A lathe tool holder hangs from a nut that rests on the tool post. The part wanted is the upright post that this nut climbs, fixed in the holder's body. Heights are from the body's top face.

- Body: blind hole tapped M12 x 1.25 to 11.1 mm deep, with a flat floor at 13 mm; tap drill 10.8 mm. The floor must set how far the part stands out.
- On it run a height nut 6.5 mm thick, a washer 0.15 mm thick when flat, and a lock nut 10 mm thick, all fitted over the free end.
- The height nut needs 25.4 mm of travel.
- It is tightened from the free end with a 6 mm hexagon key at 20 N m.
- The nut is set down on the post with 100 N, 12 mm off the axis.
- Oil, coolant and chips; 4,000 a year.

The nuts, washer and travel add up to 42.05 mm. I let the stud stand 45.5 mm out, which gives 28.8 mm of travel, and with 13 mm in the body it is 58.5 long.

A thread cannot seat on the hole's floor, because the tapping stops 1.9 mm short of it. So the lower end is a plain nose, 9.4 mm across and 3 long, which passes the last thread and lands on the floor. Its edge has a 0.4 mm radius.

Nothing may be wider than the thread, so the drive is a socket, 6.08 mm across flats and 6 deep. The 20 N m puts about 110 MPa of shear in the wall around it. The 100 N off the axis adds only 11 MPa of bending lower down.

Cold forming 23MnB4 wire makes nose and socket together. The thread is then rolled, and the stud hardened to 32 HRC and blackened. The 1.3 mm chamfers run below the thread's root, so that rolling starts and ends cleanly.

CAD program (OpenSCAD, mm):

```openscad
// Height stud. The origin is the middle of the socket end.

$fn = 96;

STUD_D = 12;
STUD_CHAMFER = 1.3;
STUD_OUT = 45.5;
STUD_IN = 13;
STUD_LENGTH = STUD_IN + STUD_OUT;
// the plain nose passes the thread's end and is tightened on the hole's floor
NOSE_LENGTH = 3;
NOSE_R = 0.4;
// hexagon socket to ISO 4026, 6.02 to 6.14 across flats, and its mouth
STUD_KEY = 6;
KEY_PLAY = 0.08;
SOCKET_CSK = 7.2;
STUD_SOCKET = 6;

eps = 0.01;

module body() {
    r = STUD_D / 2;
    nose = r - STUD_CHAMFER;
    thread_end = -(STUD_LENGTH - NOSE_LENGTH);

    rotate_extrude()
        polygon(concat(
            [
                [0, 0],
                [nose, 0],
                [r, -STUD_CHAMFER],
                [r, thread_end + STUD_CHAMFER],
                [nose, thread_end]
            ],
            [for (a = [0:-7.5:-90])
                [nose - NOSE_R + NOSE_R * cos(a), -STUD_LENGTH + NOSE_R + NOSE_R * sin(a)]],
            [[0, -STUD_LENGTH]]
        ));
}

module socket() {
    // hexagon, sized across its flats
    translate([0, 0, -STUD_SOCKET])
        cylinder(r = (STUD_KEY + KEY_PLAY) / 2 / cos(30), h = STUD_SOCKET + eps, $fn = 6);

    // 90 degree countersink
    translate([0, 0, -SOCKET_CSK / 2])
        cylinder(r1 = 0, r2 = SOCKET_CSK / 2 + eps, h = SOCKET_CSK / 2 + eps);
}

difference() {
    body();
    socket();
}
```
